- Closes the underside of a drone's fuel cell and also carries the payload beside it.
- Datum: the middle of the fuel cell, x toward the payload, y across.
- Cell end plates: M4 threads at x ±35, y ±133. Each end plate may stand 0.75 mm off its place along y.
- Plastic air ducts: M4 inserts at x ±35, y ±80.
- Two posts from the deck above, M5, at x 157, y ±76.
- Payload: four M4 fixings from below at x 77 and 137, y ±74, with a lead that comes down between them.
- Load: 3 kg at 2 g, 60 N.
- 40 a year; low mass matters.

One sheet can do both jobs if it runs on from the cells to the two posts. The payload then hangs between supports 122 mm apart and is not cantilevered off the fuel cell.

I rout it from 3 mm phenolic laminate. It is 276.5 mm wide under the cells, to match their end plates, and 170 mm wide under the payload. An 84 x 100 mm window lets the lead through and leaves a 35 mm rail on each side. With 30 N a rail, the moment at the inner fixing is 0.52 N m. The section there, less its hole, sees 12 MPa.

The payload's holes are 5.4 mm for pressed-in M4 nuts, so cameras can be changed from below without a spanner above. At the end plates I cut slots, 1.5 mm longer than wide, so the screws still enter when the stack's length varies.

The model, in FreeCAD:

```python
"""Stack floor. It runs on to two posts as the payload's plate, so that a payload hangs below the air inlet and all leads."""

import math

import FreeCAD as App
import Part
from FreeCAD import Vector

PLATE_T = 3
CLEAR_M4 = 4.5
CLEAR_M5 = 5.5
SIDES = (-1, 1)
STACK_X = -85
STACK_DEPTH = 85
CELLS = 88
CELL_PITCH = 2.75
CELL_END = 3
COLLECTOR_T = 1
INSULATOR_T = 2
END_T = 12
STACK_PLAY = 0.75  # each end plate may stand this far from its place
CELLS_Y = CELLS * CELL_PITCH / 2 + CELL_END
END_Y = CELLS_Y + COLLECTOR_T + INSULATOR_T
CASE_SCREW_X = 35
TONGUE_Y = 80
DECK_TAIL_W = 170
DECK_WINDOW_X = 22
PAYLOAD_HOLES = [(DECK_WINDOW_X + x, y) for x in (-30, 30) for y in (-74, 74)]  # M4, 60 x 148, under the stack's floor
PAYLOAD_POSTS = [(72, s * 76) for s in SIDES]
PAYLOAD_END = 80
PRESS_NUT_HOLE = 5.4


def outline(corners):
    """A face through corners (x, y, radius), rounded at each."""
    points = [Vector(c[0], c[1], 0) for c in corners]
    arcs = []
    for i, p in enumerate(points):
        radius = corners[i][2]
        u = (points[i - 1] - p).normalize()
        v = (points[(i + 1) % len(points)] - p).normalize()
        half_angle = u.getAngle(v) / 2
        setback = radius / math.tan(half_angle)
        middle = p + (u + v).normalize() * (radius / math.sin(half_angle) - radius)
        arcs.append((p + u * setback, middle, p + v * setback))
    edges = []
    for i, arc in enumerate(arcs):
        edges.append(Part.LineSegment(arcs[i - 1][2], arc[0]).toShape())
        edges.append(Part.Arc(*arc).toShape())
    return Part.Face(Part.Wire(edges))


def both_sides(half):
    """Corners on the +y side, followed by their mirror images."""
    return half + [(c[0], -c[1], *c[2:]) for c in reversed(half)]


def slot(x, y, length, width):
    """A face along y, with length between the centres of its round ends."""
    r, h = width / 2, length / 2
    a, b = Vector(x + r, y - h, 0), Vector(x + r, y + h, 0)
    c, d = Vector(x - r, y + h, 0), Vector(x - r, y - h, 0)
    return Part.Face(Part.Wire([
        Part.LineSegment(a, b).toShape(),
        Part.Arc(b, Vector(x, y + h + r, 0), c).toShape(),
        Part.LineSegment(c, d).toShape(),
        Part.Arc(d, Vector(x, y - h - r, 0), a).toShape(),
    ]))


def hole(x, y, diameter):
    """A cutter right through the plate."""
    return Part.makeCylinder(diameter / 2, PLATE_T + 2, Vector(x, y, -1))


def opening(face):
    """A cutter right through the plate, from a face at z = 0."""
    return face.translated(Vector(0, 0, -1)).extrude(Vector(0, 0, PLATE_T + 2))


END_SCREWS = [(x, y) for x in (-CASE_SCREW_X, CASE_SCREW_X) for y in (-END_Y - END_T / 2, END_Y + END_T / 2)]
TONGUE_SCREWS = [(x, y) for x in (-CASE_SCREW_X, CASE_SCREW_X) for y in (-TONGUE_Y, TONGUE_Y)]

x, side, tail = STACK_DEPTH / 2, END_Y + END_T - STACK_PLAY, DECK_TAIL_W / 2
floor = outline(both_sides([(-x, side, 2), (x, side, 2), (x, tail, 12), (PAYLOAD_END - STACK_X, tail, 8)]))
floor = floor.extrude(Vector(0, 0, PLATE_T))

cutters = [opening(slot(sx, sy, 2 * STACK_PLAY, CLEAR_M4)) for sx, sy in END_SCREWS]
window_x = DECK_WINDOW_X - STACK_X
cutters.append(opening(outline(both_sides([(window_x - 42, 50, 12), (window_x + 42, 50, 12)]))))  # way for the payload's lead
cutters += [hole(hx, hy, CLEAR_M4) for hx, hy in TONGUE_SCREWS]
cutters += [hole(hx - STACK_X, hy, CLEAR_M5) for hx, hy in PAYLOAD_POSTS]
cutters += [hole(hx - STACK_X, hy, PRESS_NUT_HOLE) for hx, hy in PAYLOAD_HOLES]

result = floor.cut(cutters)
Part.show(result)
```
